A felt gear runs along a robot track's rack and wets its teeth with grease. It needs an axle that holds it and also brings the grease into it; 100 a year are required. The axle hangs from an M10 thread in a steel plate 20 mm thick. Below that plate's underside, the rack's teeth lie from 11 to 40 mm. The felt gear is 25 mm wide with a 12 mm bore, turns at up to 400 rpm and carries almost no load. Fluid grease, NLGI 00, arrives from below through an elbow with an M6 thread. The felt wears, and must come off downward without unscrewing the axle.

One turned piece does everything. Free-cutting 11SMnPb30 suits it, because the load is slight and nearly all the work is turning and drilling.

From the top down there is an M10 stud 16 mm long, with a relief 3 mm long that lets the collar seat flat. The collar is 20 mm across and 13 mm high. It drops the felt to the rack's level, and two flats 17 mm apart take a spanner.

The journal is 11.9 mm in diameter, so the felt turns freely, and 29 mm long. A groove near its lower end takes a circlip, with a washer above it. That leaves the felt 0.5 mm of end play, and it comes off downward once elbow and ring are out.

The grease enters through an M6 thread 8 mm deep. A 5 mm bore, 20 mm deep, carries it up to a 3 mm cross hole at the middle of the felt's width, open on both sides. From there it soaks outward to the teeth.

The part in CadQuery (millimetres):

```python
"""Felt axle. Origin: on its lower end, where the grease goes in."""

import cadquery as cq

TAP_DRILL = {3: 2.5, 4: 3.3, 5: 4.2, 6: 5, 8: 6.8, 10: 8.5, 12: 10.2, 16: 14, 20: 17.5}
LEAD_IN = 0.5
FELT_W = 25
AXLE_D, AXLE_JOURNAL, AXLE_COLLAR, AXLE_COLLAR_H, AXLE_FLATS, AXLE_STUD = 12, 29, 20, 13, 17, 16
AXLE_RELIEF, AXLE_BORE_DEEP, AXLE_TAP, AXLE_PORT, AXLE_PLAY = (7.7, 3), 20, 8, 3, 0.1
CIRCLIP_Z, CIRCLIP_T, CIRCLIP_GROOVE, FELT_WASHER = 1.5, 1, (11.5, 1.1), (12, 18, 1)  # DIN 471 and DIN 988, size 12
FELT_Z = CIRCLIP_Z + CIRCLIP_T + FELT_WASHER[2]
AXLE_PORT_Z = FELT_Z + FELT_W / 2
AXLE_TOP = AXLE_JOURNAL + AXLE_COLLAR_H

r, collar, top = (AXLE_D - AXLE_PLAY) / 2, AXLE_COLLAR / 2, AXLE_TOP
neck, tip = AXLE_RELIEF[0] / 2, top + AXLE_STUD

axle = (
    cq.Workplane("XZ")
    .polyline([(0, 0), (r - LEAD_IN, 0), (r, LEAD_IN), (r, AXLE_JOURNAL), (collar, AXLE_JOURNAL), (collar, top), (neck, top), (neck, top + AXLE_RELIEF[1]),
               (10 / 2, top + AXLE_RELIEF[1]), (10 / 2, tip - 1), (10 / 2 - 1, tip), (0, tip)])
    .close()
    .revolve(360, (0, 0, 0), (0, 1, 0))
)
flats = (
    cq.Workplane("XY", origin=(0, 0, AXLE_JOURNAL))
    .pushPoints([(s * (AXLE_FLATS + AXLE_COLLAR) / 2, 0) for s in (-1, 1)])
    .rect(AXLE_COLLAR, AXLE_COLLAR)
    .extrude(AXLE_COLLAR_H)
)
groove = (
    cq.Workplane("XY", origin=(0, 0, CIRCLIP_Z))
    .circle(AXLE_COLLAR / 2)
    .circle(CIRCLIP_GROOVE[0] / 2)
    .extrude(CIRCLIP_GROOVE[1])
)
tap = cq.Workplane("XY").circle(6 / 2).extrude(AXLE_TAP)
bore = cq.Workplane("XY").circle(TAP_DRILL[6] / 2).extrude(AXLE_BORE_DEEP)
port = cq.Workplane("YZ", origin=(0, 0, AXLE_PORT_Z)).circle(AXLE_PORT / 2).extrude(AXLE_D / 2, both=True)

result = axle.cut(flats).cut(groove).cut(tap).cut(bore).cut(port)
```
